A microwave oven's door latch needs a firm seat behind the front frame.

- Datum: the back face of the front frame, the hooks' middle plane, and heights above the bench.
- Front frame: flat steel sheet, to which the seat is welded. Slots for the hooks run from 3 left to 5 right of the hook plane, at heights 84 to 114 and 224 to 254, and must stay free. A weld lap of the cavity covers the frame up to 10 left of the plane.
- Latch body: its flat back lies 7.65 left of the hook plane. Two 4.2 tapping screws enter from the right, 19.2 behind the frame, at heights 128 and 184. The body shifts 1.2 either way for setting.
- Load: 50 N toward the front, in the hook plane, when someone pulls the shut door.
- Yearly number: 200,000.

The pull runs forward in the hook plane, so the best place for the foot is straight in front of it. The seat is an angle: one leg lies behind the latch body, and the foot turns to the right along the frame. The foot is 14 mm wide and spans from about 9 left to 5 right of the hook plane. The door's pull therefore presses it on to the frame and does not peel its welds.

It is 76 mm high, from 118 to 194, which fits between the two hook slots. On the left it stops just short of the cavity's lap.

The material is DC01, 1.5 mm thick, from a progressive die, welded on before painting. Collars drawn at the screw holes add 1.3 mm, so each 4.2 screw has 2.8 mm of thread, two turns of its 1.4 pitch. The screws must clamp well, since the latch is held along its slots by friction.

The model, in CadQuery:

```python
"""Latch seat. An angle whose foot is welded on the frame's back; the latch body lies on its other leg.

x runs rearward from the front frame's front face, which is 0.8 ahead of its back face.
y is the height above the bench. z runs to the right from a plane 5.15 left of the hooks' middle plane.
"""

import cadquery as cq

SHEET = 0.8
WALL = 2.5
LIP = 14
PILOT = 3.2
SEAT_T = 1.5
SEAT_COLLAR = 1.3
LATCH_SCREWS = [(20, 128), (20, 184)]

k, (screw_y, low), (_, high) = 2 * SEAT_T, *LATCH_SCREWS
bottom = -WALL - SEAT_T

seat = (
    cq.Workplane("XZ", origin=(0, (low + high) / 2, 0))
    .moveTo(SHEET + k + screw_y + 4, bottom)
    .lineTo(SHEET + k, bottom)
    .tangentArcPoint((-k, k), relative=True)
    .lineTo(SHEET, bottom + LIP)
    .lineTo(SHEET + SEAT_T, bottom + LIP)
    .lineTo(SHEET + SEAT_T, bottom + k)
    .tangentArcPoint((SEAT_T, -SEAT_T), relative=True)
    .lineTo(SHEET + k + screw_y + 4, -WALL)
    .close()
    .extrude((high - low + 20) / 2, both=True)
)

screws = cq.Workplane("XY", origin=(0, 0, bottom)).pushPoints(LATCH_SCREWS)
collars = screws.circle((PILOT + SEAT_T) / 2).extrude(-SEAT_COLLAR)
pilots = screws.circle(PILOT / 2).extrude(3, both=True)

result = seat.union(collars).cut(pilots)
```
